One plain bearing is to serve every pivot of a hydraulic demolition robot's arm, legs and cylinders: 54 in each machine, 16,200 a year.

Pins are hardened and ground to 24.94 mm. Housings are steel with a 30 mm bore, and the narrowest is 61 mm wide. Each housing takes two bearings, one from each end, and a grease nipple with a 6 mm hole enters between them at mid-width. The fork's walls stand as little as 0.5 mm from the housing's ends.

The hardest load is a cylinder at 250 bar, 49 kN on one housing. Movement is slow, through part of a turn, with shocks from the breaker and concrete dust all round. A fitter must be able to replace them.

Slow swinging under high load with shocks and grease suits phosphor bronze, and tube stock makes it a short turning job with little waste.

The length follows from the narrowest housing. Two bushes of 25 mm in 61 mm leave 11 mm in the middle, so the nipple's hole stays open and there is room for grease. Each then carries 24.5 kN on 25 x 24 mm, or 41 MPa.

With only 0.5 mm beside the housing there is no place for a flange, so it is a plain sleeve. The outside is 30.05 mm, a press fit in the 30 mm bore. Pressing closes the bore in, so it is turned to 25.04 mm and ends near 25.00, which leaves 0.06 mm of play on the pin. All four edges have 0.5 mm chamfers: outside to start the press, inside to let the pin in. Both ends are alike, so it can't be fitted the wrong way round.

The model, in build123d:

```python
"""Bush."""

import math
from functools import cache
from build123d import *

PIN = 25
BUSH_SEAT, BUSH_PRESS, BUSH_CLOSE_IN, BUSH_LENGTH = 30, 0.05, 0.04, 25  # pressing closes the bore in to the size of PIN


def panel(points):
    """A flat face through corners (x, y, z), each with a radius as a fourth number if it is round."""
    edges, ends = [], []
    for k, p in enumerate(points):
        here, before, after = (Vector(*tuple(q)[:3]) for q in (p, points[k - 1], points[(k + 1) % len(points)]))
        if len(tuple(p)) == 3:
            ends.append((here, here))
            continue
        a, b = (before - here).normalized(), (after - here).normalized()
        half, radius = math.acos(a.dot(b)) / 2, p[3]
        ends.append((here + a * (radius / math.tan(half)), here + b * (radius / math.tan(half))))
        edges.append(Edge.make_three_point_arc(ends[-1][0], here + (a + b).normalized() * (radius / math.sin(half) - radius), ends[-1][1]))
    edges += [Edge.make_line(ends[k - 1][1], ends[k][0]) for k in range(len(ends)) if (ends[k - 1][1] - ends[k][0]).length > 1e-6]
    return Face(Wire.combine(edges)[0])


def revolved(profile):
    """A body of revolution about z from its corners (r, z)."""
    return Solid.revolve(panel([(p[0], 0, *p[1:]) for p in profile]), 360, Axis.Z)


def sleeve(outer, inner, z0, z1, edge=0.5, mouth=0.5):
    """The profile of a chamfered tube."""
    r, h = outer / 2, inner / 2
    return [(h + mouth, z0), (r - edge, z0), (r, z0 + edge), (r, z1 - edge), (r - edge, z1), (h + mouth, z1), (h, z1 - mouth), (h, z0 + mouth)]


@cache
def make_bush():
    with BuildPart() as part:
        add(revolved(sleeve(BUSH_SEAT + BUSH_PRESS, PIN + BUSH_CLOSE_IN, -BUSH_LENGTH, 0)))
    return part.part


result = make_bush()
```
